Four status lamps on a circuit board have to be seen on the face of a generator's controller, 12.9 mm above the board, and their openings must stay shut to rain. Counted from the left lamp, they lie in a row at 0, 20, 32 and 52 mm, each under an opening of 6.2 x 2.4 mm in the plastic front, which is 2 mm thick there; the lamps need 2 mm of height on the board, and a keypad begins 14 mm above the row. The controller is used outdoors with the lid up, and production is 20,000 a year.

Light from a lamp deep under the face would spread inside the case and show only faintly. Clear bars lead it up instead, and one polycarbonate moulding holds all four, so there is a single part to place and glue.

- **Bars:** 6 x 2.2, with 0.1 of play in the openings. They start 2 above the board, clear of the lamps, and end flush with the face, where no edge catches dirt.
- **Plate:** 64 x 8 and 1.5 thick, it lies against the front's underside. It laps every opening by at least 2.8, which gives the glue a closed ring against rain. It keeps 10 away from the keypad.
- **Draft:** the bars taper by 1 degree both ways from the plate, so the mould parts there and needs no slides.

The plate also joins the bars, so a lit lamp may glow faintly in its neighbour, the nearest being 12 away. This is to be tried with the real lamps.

CAD program (CadQuery, mm):

```python
"""Lamp window, drawn in the controller's frame: the left lamp is at x = -29, y = 127, the board's top at z = -2.4.
The face over the lamps is the floor of a label field 0.5 deep, at z = 10.5."""

import cadquery as cq

DRAFT = 1
CONTROLLER_H = 11
CONTROLLER_WALL = 2.5
POWER_LAMPS = [(x, 127) for x in (-29, -9, 3, 23)]
LAMP = (6, 2.2)
CONTROLLER_IN = CONTROLLER_H - CONTROLLER_WALL
LABEL_DEPTH = 0.5
BOARD_Z = -4
BOARD_T = 1.6


def light_guides(places):
    """From the lamps on the board up into the controller's face."""
    upper = (
        cq.Workplane("XY", origin=(0, 0, CONTROLLER_IN))
        .pushPoints(places)
        .rect(*LAMP)
        .extrude(CONTROLLER_H - LABEL_DEPTH - CONTROLLER_IN, taper=DRAFT)
    )
    top = CONTROLLER_IN - 1.5
    down = cq.Plane(origin=(0, 0, top), xDir=(1, 0, 0), normal=(0, 0, -1))
    lower = (
        cq.Workplane(down)
        .pushPoints([(x, -y) for x, y in places])
        .rect(*LAMP)
        .extrude(top - (BOARD_Z + BOARD_T + 2), taper=DRAFT)
    )
    return upper, lower


(left, y), (right, _) = POWER_LAMPS[0], POWER_LAMPS[-1]
window = (
    cq.Workplane("XY", origin=((left + right) / 2, y, CONTROLLER_IN - 1.5))
    .rect(right - left + 12, 8)
    .extrude(1.5)
    .edges("|Z")
    .fillet(2)
)
for guides in light_guides(POWER_LAMPS):
    window = window.union(guides)

result = window
```
